This flange bolts a servo motor to its machine and holds the front bearing; 10,000 are needed a year. From the mounting face rearward, about the shaft's axis, it meets a 95 mm machine bore (pilot j6, 3.5 forward), four M8 socket screws on a 115 circle at 45° with 13 mm heads behind it, a 52 × 15 bearing from 11.5 to 26.5 with a bevelled 52 × 2 retaining ring, and at 23.5 a housing 98 across flats. The housing has an 88 bore free for 8 mm, eight M4 threads on a 103 circle, 11° either side of the diagonals, and a 3 mm dowel 22 to the right, seen from the front, and 44 up, standing out 4; an M4 earth stud enters on top at 7.5, windings start at 30, and the flange carries 1,280 N from the bearing, 18.3 N m and hosing.

The M8 screws want thick corners, and I make the ears 13 mm. Such lumps beside thin webs cast sounder in a gravity die than under pressure, so it is A356, gravity die-cast, then turned on both sides.

Between hub and rim a 5 mm web with eight ribs behind it carries the bearing load. The bearing sits in an N7 bore against a 3 mm shoulder. The groove for its ring has a 15° flank, so the ring wedges the bearing back and leaves no end play.

A spigot 6 mm long, with a groove for a 1.5 mm O-ring, centres and seals the housing. The dowel's hole is 3.2 mm, so that it clocks the flange without fighting the spigot. Counterbores 4.3 deep sink the M4 heads 0.3 below the mounting face. Behind each ear the corner is relieved to clear the M8 head. The earth stud gets a spot face and a blind thread.

CAD program (CadQuery, mm):

```python
"""Front flange.

z runs rearward from the mounting face and y up, so x points left as seen from the front.
Names that end in _Y are distances behind the mounting face, along z.
"""

import math
import cadquery as cq

ROUND_R = 50                    # stands out of the flats at both sides and underneath
HALF = 49                       # axis to flat
FLAT, FACET_ANGLE = 27.3, 30    # half the flat on top and underneath, and the facet beside it
SIDE_FLAT, SIDE_ANGLE = 23.5, 20    # the same at both sides
NOTCH, NOTCH_R, NOSE_R = 33.8, 6.8, 2.5     # corner relief behind each mounting screw
STOCK = 1.2
EAR_T, EAR_R, EAR_BLEND, FLANGE_T = 13, 7.5, 1, 23.5
MOUNT_CIRCLE, MOUNT_D = 115, 9
PILOT_D, PILOT_H = 95, 3.5
RECESS_D, RECESS_Y = 84, 5
HUB_D, HUB_Y = 60.5, 1.5
FLANGE_DRAFT = 1                # the rim leans for the die
FLANGE_WEB, FLANGE_RIB, FLANGE_RIBS = 5, 4, 8
SCREW_CIRCLE, SCREW_SPREAD = 103, 11            # a pair of screws at each diagonal
CLEAR_M4, SINK_D, SINK_DEPTH = 4.5, 7.5, 4.3
STUD_Y, STUD_SEAT_D, STUD_SEAT = 7.5, 10, 48.6
STUD_THREAD, STUD_DRILL = 6.8, 8                # depths
SPIGOT_L, SPIGOT_PLAY, SPIGOT_WALL = 6, 0.04, 3.5
GROOVE_W = 2.1
GROOVE_DEPTH = 1.13
GROOVE_AT = 3
DOWEL_AT = (-22, 44)
DOWEL_D = 3
DOWEL_PLAY = 0.2
DOWEL_HOLE = 5
FRONT_OD = 52
FRONT_W = 15
FRONT_Y = 11.5
SHOULDER_D, SHOULDER_T = 45, 3
BORE_RING_T = 2
BEVEL_D = 51.6
BEVEL = 15
BORE_GROOVE_D, BORE_GROOVE_Y = 55.8, FRONT_Y + 0.2             # its groove leaves it room to take up 0.16 either way
N_FIT = 0.02
STATOR_D = 88


def polar(radius, angle):
    return radius * math.cos(math.radians(angle)), radius * math.sin(math.radians(angle))


def tan(angle):
    return math.tan(math.radians(angle))


def mirrored(x, y):
    return [(x, y), (-x, y), (-x, -y), (x, -y)]


MOUNT_HOLES = mirrored(*polar(MOUNT_CIRCLE / 2, 45))
COVER_SCREWS = mirrored(*polar(SCREW_CIRCLE / 2, 45 + SCREW_SPREAD))
FLANGE_SCREWS = COVER_SCREWS + mirrored(*polar(SCREW_CIRCLE / 2, 45 - SCREW_SPREAD))


def polygon(points):
    return cq.Face.makeFromWires(cq.Wire.makePolygon([cq.Vector(x, y, 0) for x, y in points], close=True))


def rounded(face, spots, radius):
    """The face with the corner nearest to each spot rounded."""
    corners = [min(face.Vertices(), key=lambda v: (v.Center() - cq.Vector(x, y, 0)).Length) for x, y in spots]
    return face.fillet2D(radius, corners)


def turned(*points):
    """A solid turned about z, from (radius, z) or (radius, z, corner radius)."""
    section = polygon([p[:2] for p in points])
    for r, z, corner in (p for p in points if len(p) == 3):
        section = rounded(section, [(r, z)], corner)
    section = section.moved(cq.Location(cq.Plane.named("XZ")))
    return cq.Workplane("XZ").add(section).revolve(360, (0, 0, 0), (0, 1, 0))


def with_round(face):
    """The outline joined with the round, which stops short of the top."""
    return (
        cq.Sketch()
        .circle(ROUND_R)
        .push([(0, FLAT + ROUND_R)])
        .rect(4 * ROUND_R, 2 * ROUND_R, mode="s")
        .reset()
        .clean()
        .face(face.outerWire())
        .clean()
    )


def body_section():
    """The outline that the flange's neck shares with the housing."""
    nose, side_nose = HALF - (NOTCH - FLAT) * tan(FACET_ANGLE), HALF - (NOTCH - SIDE_FLAT) * tan(SIDE_ANGLE)
    corner = [(HALF, SIDE_FLAT), (side_nose, NOTCH), (NOTCH, NOTCH), (NOTCH, nose)]
    right = [(FLAT, -HALF), *[(x, -y) for x, y in reversed(corner)], *corner, (FLAT, HALF)]
    section = with_round(polygon(right + [(-x, y) for x, y in reversed(right)])).faces().val()
    for spots, radius in ((mirrored(NOTCH, NOTCH), NOTCH_R), (mirrored(NOTCH, nose) + mirrored(side_nose, NOTCH), NOSE_R)):
        section = rounded(section, spots, radius)
    return section


def spigot_profile(bore_d, face, way):
    """The turned outside of a spigot that stands on z = face and points along way, from its root to its tip."""
    r = (bore_d - SPIGOT_PLAY) / 2
    near, far = GROOVE_AT - GROOVE_W / 2, GROOVE_AT + GROOVE_W / 2
    steps = [(r, 0), (r, near), (r - GROOVE_DEPTH, near), (r - GROOVE_DEPTH, far), (r, far), (r, SPIGOT_L - 0.5), (r - 0.5, SPIGOT_L)]
    return [(radius, face + way * z) for radius, z in steps]


def spigot_cut(bore_d, face, way):
    """What the lathe takes off a cast spigot and the face round it."""
    tip, clear, inner = face + way * SPIGOT_L, face + way * (SPIGOT_L + 2), bore_d / 2 - SPIGOT_WALL - 1
    return turned(*spigot_profile(bore_d, face, way), (inner, tip), (inner, clear), (2 * HALF, clear), (2 * HALF, face))


def tapped_hole(d, pitch, thread, drill):
    """A tapped hole that runs down from z = 0, with its tap drill's point."""
    core = (d - pitch) / 2
    return turned((0, 0), (d / 2, 0), (d / 2, -thread), (core, -thread), (core, -drill), (0, -drill - core * tan(20)))


def dowel_hole(d, depth):
    """A reamed hole that runs down from z = 0, with the end of its pilot hole."""
    pilot = d / 2 - 0.1
    return turned((0, 0), (d / 2, 0), (d / 2, -depth), (pilot, -depth), (pilot, -depth - 0.6), (0, -depth - 0.6 - pilot * tan(20)))


def top_plane(x, z, height=HALF):
    """A plane on the motor's top, its normal up."""
    return cq.Plane(origin=(x, height, z), xDir=(1, 0, 0), normal=(0, 1, 0))


def flange_casting():
    face, back = -STOCK, FLANGE_T + STOCK
    nose, tip = -PILOT_H - STOCK, FLANGE_T + SPIGOT_L + STOCK
    floor, seat = RECESS_Y + FLANGE_WEB, FRONT_Y + FRONT_W - STOCK
    neck, mouth_r, hub_r = body_section(), STATOR_D / 2 - SPIGOT_WALL, HUB_D / 2
    pilot_r, spigot_r, bore_r, shoulder_r = PILOT_D / 2 + STOCK, STATOR_D / 2 + STOCK, FRONT_OD / 2 - STOCK, SHOULDER_D / 2 - STOCK
    ribs = (
        cq.Workplane("XY", origin=(0, 0, floor))
        .polarArray((hub_r + mouth_r) / 2, 0, 360, FLANGE_RIBS)
        .rect(mouth_r - hub_r + 6, FLANGE_RIB + 1)
        .extrude(FLANGE_T - floor - 2, taper=3)
    )
    pockets = turned((hub_r - 0.5, tip), (hub_r + 0.4, floor, 1.5), (mouth_r - 0.9, floor, 1.5), (mouth_r, tip)).cut(ribs)

    square = rounded(polygon(mirrored(HALF, HALF)), mirrored(HALF, HALF), EAR_R)
    casting = (
        cq.Workplane("XY", origin=(0, 0, face))
        .placeSketch(with_round(square))
        .extrude(back - face, taper=FLANGE_DRAFT)
    )
    # Corner reliefs behind the ears
    relief = (
        cq.Sketch()
        .rect(3 * HALF, 3 * HALF)
        .face(neck.outerWire(), mode="s")
        .rect(3 * HALF, 2 * SIDE_FLAT - 0.2, mode="s")
        .rect(2 * FLAT - 0.2, 3 * HALF, mode="s")
        .clean()
    )
    for corner in relief.faces().vals():
        start = corner.outerWire()
        end = start.offset2D((back - EAR_T) * tan(1.5), "intersection")[0]
        sections = [start.translate(cq.Vector(0, 0, EAR_T)), end.translate(cq.Vector(0, 0, back))]
        casting = casting.cut(cq.Workplane(obj=cq.Solid.makeLoft(sections, True)))

    def on_ear_rim(edge):
        c = edge.Center()
        return abs(c.z - EAR_T) < 0.01 and neck.distance(cq.Vertex.makeVertex(c.x, c.y, 0)) > 1

    casting = casting.edges().filter(on_ear_rim).fillet(EAR_BLEND)
    # Pilot and spigot
    casting = casting.union(turned((0, nose), (pilot_r, nose), (pilot_r + 0.15, face), (spigot_r + 2.3, back),
                                   (spigot_r + 0.3, back, 1.5), (spigot_r, tip), (0, tip)))
    # Front recess, hub and cored bearing bore
    casting = casting.cut(turned((0, nose), (RECESS_D / 2, nose), (RECESS_D / 2 - 0.8, RECESS_Y, 2.5), (hub_r + 0.6, RECESS_Y, 2), (hub_r, HUB_Y - STOCK),
                                 (bore_r, HUB_Y - STOCK), (bore_r - 0.85, seat, 1.5), (shoulder_r, seat), (shoulder_r - 0.3, tip), (0, tip)))
    return casting.cut(pockets)


def flange_front_profile():
    """Face and pilot, from outside in."""
    r = PILOT_D / 2
    return [(r, 0), (r, 0.5 - PILOT_H), (r - 0.5, -PILOT_H), (RECESS_D / 2 - 1, -PILOT_H)]


def flange_bore_profile():
    """Hub face, bearing seat and shoulder, from the front."""
    r, seat = (FRONT_OD - N_FIT) / 2, FRONT_Y + FRONT_W
    return [(HUB_D / 2 + 1, HUB_Y), (r + 0.3, HUB_Y), (r, HUB_Y + 0.3), (r, seat), (SHOULDER_D / 2, seat), (SHOULDER_D / 2, seat + SHOULDER_T + 2)]


def bevel_y(radius):
    """Where the bevel of the bore's circlip lies, and the groove's flank that it wedges against."""
    return FRONT_Y - BORE_RING_T + (radius - BEVEL_D / 2) * tan(BEVEL)


clear, tip = -PILOT_H - 2, FLANGE_T + SPIGOT_L
mouth, root = BEVEL_D / 2, BORE_GROOVE_D / 2
flange = (
    flange_casting()
    .cut(turned(*flange_front_profile(), (RECESS_D / 2 - 1, clear), (2 * HALF, clear), (2 * HALF, 0)))
    .cut(turned(*flange_bore_profile(), (0, tip + 2), (0, 0), (HUB_D / 2 + 1, 0)))
    .cut(spigot_cut(STATOR_D, FLANGE_T, 1))
    .cut(cq.Workplane("XY", origin=(0, 0, tip)).circle(STATOR_D / 2).extrude(2))
    .cut(turned((mouth, bevel_y(mouth)), (root, bevel_y(root)), (root, BORE_GROOVE_Y), (mouth, BORE_GROOVE_Y)))
    .cut(dowel_hole(DOWEL_D + DOWEL_PLAY, DOWEL_HOLE).translate((*DOWEL_AT, FLANGE_T)))
    .cut(cq.Workplane("XY").pushPoints(MOUNT_HOLES).circle(MOUNT_D / 2).extrude(EAR_T))
    .copyWorkplane(cq.Workplane("YX"))
    .pushPoints(FLANGE_SCREWS)
    .cboreHole(CLEAR_M4, SINK_D, SINK_DEPTH)
)
# Spot face and thread of the earth stud
stud = top_plane(0, STUD_Y, STUD_SEAT)
flange = (
    flange
    .cut(cq.Workplane(stud).circle(STUD_SEAT_D / 2).extrude(1))
    .cut(cq.Workplane(obj=tapped_hole(4, 0.7, STUD_THREAD, STUD_DRILL).val().moved(cq.Location(stud))))
)

result = flange
```
